Five push switches on a laboratory bench need a single cover that keeps moisture out and lets the user feel each key. It is stuck into a shallow pocket in a plastic frame.

Datum: the pocket's centre and floor; x right, y up.

- Pocket: 165.4×71.4 mm, 0.3 mm deep, corners R1.5.
- Round holes in its floor: 20 mm at (44, 0); 18 mm at (25, ±18) and (63, ±18).
- A switch stem 7 mm thick stands in the middle of each hole. Its top is 0.3 mm above the floor at rest, and it travels 0.3 mm at up to 3 N.
- A clear window, 73.8×58.8 mm with R3 corners, is already stuck in the same pocket at x −36. Leave it uncovered.
- Four countersunk screw heads at x ±78.5, y ±25 have to be hidden.

It is touched and wiped daily, at 10 to 40 °C. Make it for 1,000 panels a year.

A flat film would lie on the stems, which stand 0.3 mm above the pocket's floor, and could hold the keys part-pressed. So each key gets a raised pad, 0.4 mm high, whose underside clears its stem by 0.1 mm. Pressing takes up that 0.1 mm and then the switch's 0.3 mm, and the pad ends level with the film.

The material is 0.3 mm polycarbonate, which fills the pocket's depth and forms well when hot. Under repeated flexing it cracks sooner than polyester, but ten presses a day make only 3,650 a year on each key, and embossed polycarbonate keys commonly last tens of thousands. For much heavier use, polyester would be the choice. The pads are formed over a plate. Their sides slope at 45° and rise only 0.4 mm, so the film can follow them. At the base they match the holes, 20 mm for the middle key and 18 mm for the rest.

Outline and window are routed afterwards. The outline is 165×71 mm, which leaves 0.2 mm all round in the pocket. The cut-out is 74×59 mm, 0.1 mm clear of the window on each side. The rest is one unbroken sheet over switches and screw heads.

The part in FreeCAD (millimetres):

```python
"""Panel film. One sealed overlay, with a pad embossed over each switch."""

import FreeCAD as App
import Part
from FreeCAD import Vector

OVERLAY, OVERLAY_R, FILM = (165, 71), 1.5, 0.3
SCREEN_X = -36
SCREEN_FRAME = (74, 59)
SCREEN_R = 3
PAD_D, PAD_H, KEY_X, KEY_PITCH = (20, 18, 18, 18, 18), 0.4, 44, (38, 36)
KEYS = [(KEY_X + i * KEY_PITCH[0] / 2, j * KEY_PITCH[1] / 2) for i, j in ((0, 0), (-1, 1), (1, 1), (-1, -1), (1, -1))]


def rounded_plate(size, radius, x=0):
    plate = Part.makeBox(size[0], size[1], FILM, Vector(x - size[0] / 2, -size[1] / 2, 0))
    corners = [e for e in plate.Edges if e.BoundBox.ZLength > FILM / 2]
    return plate.makeFillet(radius, corners)


film = rounded_plate(OVERLAY, OVERLAY_R).cut(rounded_plate(SCREEN_FRAME, SCREEN_R, SCREEN_X))
for (x, y), d in zip(KEYS, PAD_D):
    film = film.fuse(Part.makeCone(d / 2, d / 2 - PAD_H, PAD_H, Vector(x, y, FILM)))
    film = film.cut(Part.makeCone(d / 2, d / 2 - PAD_H, PAD_H, Vector(x, y, 0)))

result = film.removeSplitter()
Part.show(result)
```
